A wire feeder rides behind a robot's elbow and needs a carrier. Datum: the elbow joint's axis; x forward, y left, z up with the forearm level.

- Elbow pad: flat at z = 76 from x = 26 to 89 and from y = −62 to 0, with M6 threads at x = 50 and 80, y = −46 and −14.
- To be cleared: the elbow's round hub, 74 mm in radius about the joint's axis, from y = −86 to 4; and a motor cowl, which stands forward of x = −3 and left of y = 39.
- Feeder: 6 kg, centred near x = −143, standing at z = 82. It is screwed from below with M6 at x = −195 and −95, y = −30 and 62.
- A 26 mm cable bundle rises behind at y = 8. Its front side touches the plane x = −422, and one 7.6 mm tie holds it at z = 108.
- Fast moves load everything with up to 4 g.
- The carrier must not twist enough to misalign the wire.

Pad and feeder levels differ by 6 mm, so a 6 mm plate lying on the pad puts the feeder at the right height without spacers. I laser cut it from S355 and bend it at R10.

The feeder overhangs the pad by 169 mm. At 4 g it makes 6 × 39 × 0.169 = 40 N m at the pad's edge, where the plate is flat and 91 mm wide. Only 57 mm of that width lies on the pad, so I count no more: 40,000/(57 × 6²/6) = 117 N/mm². The shelf's own weight adds about 60 % to that, which makes about 190, against a yield of 355.

Further back, stiffness matters more. Both long edges are folded down under the feeder, the right one up to 64 mm deep.

The plate narrows to a 48 mm tail that turns up at the rear. Two slots there, 28 mm apart, take the tie round the 26 mm bundle.

CAD program (FreeCAD, mm):

```python
"""Feeder shelf. x and y are measured from the elbow joint's datum; z = 0 is the pad's face, 76 above the joint's axis."""

import math
import FreeCAD as App
import Part
from FreeCAD import Vector

CLEARANCE = {3: 3.4, 4: 4.5, 5: 5.5, 6: 6.6, 8: 9, 10: 11, 12: 13.5, 16: 17.5}
BEND_R, BEND_K = {4: 4, 6: 10, 8: 15}, 0.38  # the inner radius for each thickness of S355, and where its neutral line lies

BUNDLE_D = 26
TIE_SLOT = (3.5, 9)
FEEDER_Z = 76
FEEDER_PAD_HOLES = [(50, -46), (80, -46), (50, -14), (80, -14)]
SHELF_T, SHELF_SIDE = 6, -74
FEEDER_HOLES = [(-195, -30), (-95, -30), (-195, 62), (-95, 62)]


def outline(points, radii=0):
    """A polygon with rounded corners: one radius, or one for each corner."""
    points = [Vector(*point) for point in points]
    count = len(points)
    corners = []
    for i, radius in enumerate(radii if isinstance(radii, (tuple, list)) else [radii] * count):
        point = points[i]
        if not radius:
            corners.append((point, None, point))
            continue
        back = (points[i - 1] - point).normalize()
        ahead = (points[(i + 1) % count] - point).normalize()
        half = back.getAngle(ahead) / 2
        reach = radius / math.tan(half)
        middle = point + (back + ahead).normalize() * (radius / math.sin(half) - radius)
        corners.append((point + back * reach, middle, point + ahead * reach))
    edges = []
    for i, (start, middle, end) in enumerate(corners):
        if middle is not None:
            edges.append(Part.Arc(start, middle, end).toShape())
        edges.append(Part.LineSegment(end, corners[(i + 1) % count][0]).toShape())
    return Part.Face(Part.Wire(edges))


def rectangle(u0, u1, v0, v1):
    return [(u0, v0), (u1, v0), (u1, v1), (u0, v1)]


def fold(flat, thickness, bends):
    """Sheet from its flat pattern. A bend is (from, to, angle); its flange lies left of that line, and folds up if the angle is positive."""
    plate = flat.extrude(Vector(0, 0, thickness))
    web, flanges = plate, []
    for start, end, angle in bends:
        along = Vector(*end) - Vector(*start)
        length, allowance = along.Length, bend_allowance(thickness, angle)
        at = App.Placement(Vector(*start), App.Rotation(Vector(0, 0, 1), math.degrees(math.atan2(along.y, along.x))))
        left = at.Rotation.multVec(Vector(0, 1, 0))
        hinge = at.multVec(Vector(0, -allowance / 2, thickness + BEND_R[thickness] if angle > 0 else -BEND_R[thickness]))

        def beyond(v):
            box = Part.makeBox(length + 0.02, 1000, 3 * thickness, Vector(-0.01, v, -thickness))
            return box.transformed(at.toMatrix())

        leaf = plate.common(beyond(allowance / 2))
        web = web.cut(beyond(-allowance / 2))
        corners = [at.multVec(Vector(u, -allowance / 2, z)) for u, z in rectangle(0, length, 0, thickness)]
        section = Part.Face(Part.makePolygon(corners + corners[:1]))
        flanges.append(section.revolve(hinge, along if angle > 0 else along * -1, abs(angle)))
        flanges += [solid.translated(left * -allowance).rotated(hinge, along, angle) for solid in leaf.Solids]
    return web.multiFuse(flanges).removeSplitter()


def bend_allowance(thickness, angle=90):
    return math.radians(abs(angle)) * (BEND_R[thickness] + BEND_K * thickness)


def bend_gain(thickness):
    """From a square bend's line in the flat to the outer face of its flange."""
    return thickness + BEND_R[thickness] - bend_allowance(thickness) / 2


def pattern(points, radii, *holes):
    """A flat pattern: its outline, and holes as (diameter, centres) or ((length, width), centres)."""
    cutouts = []
    for size, centres in holes:
        for x, y in centres:
            if isinstance(size, tuple):
                length, width = size
                cutouts.append(outline(rectangle(x - length / 2, x + length / 2, y - width / 2, y + width / 2), 1))
            else:
                cutouts.append(Part.Face(Part.Wire(Part.makeCircle(size / 2, Vector(x, y, 0)))))
    return outline(points, radii).cut(cutouts)


SHELF_LINE = SHELF_SIDE + bend_gain(SHELF_T)
SHELF_TAIL = dict(x=-422, y=(-16, 32), tie=108, span=BUNDLE_D + 2)  # it turns up, and the bundle is tied to it
TAIL_LINE, TAIL_Y = SHELF_TAIL["x"] + bend_gain(SHELF_T), sum(SHELF_TAIL["y"]) / 2
SHELF_BENDS = [((-48, SHELF_LINE), (-290, SHELF_LINE), -90), ((-230, 88), (-60, 88), -90), (*((TAIL_LINE, y) for y in SHELF_TAIL["y"]), 90)]


def shelf_flat():
    drop = lambda z: SHELF_LINE - (FEEDER_Z + SHELF_T - z - bend_gain(SHELF_T))
    slots, (right, left) = TAIL_LINE - (SHELF_TAIL["tie"] - FEEDER_Z - bend_gain(SHELF_T)), SHELF_TAIL["y"]
    points = [(89, -57), (89, 34), (-10, 34), (-60, 76), (-60, 122), (-230, 122), (-230, 76), (-300, left), (slots - 11, left), (slots - 11, right), (-390, right), (-290, -56), (-290, drop(52)),
              (-230, drop(52)), (-120, drop(18)), (-80, drop(18)), (-48, drop(61)), (-48, -57)]
    return pattern(points, [4, 4, 4, 2, 4, 4, 2, 4, 4, 4, 4, 2, 4, 4, 4, 4, 0, 2], (CLEARANCE[6], FEEDER_PAD_HOLES + FEEDER_HOLES),
                   ((TIE_SLOT[1], SHELF_T), [(slots, TAIL_Y + way * SHELF_TAIL["span"] / 2) for way in (1, -1)]))


result = fold(shelf_flat(), SHELF_T, SHELF_BENDS)
Part.show(result)
```
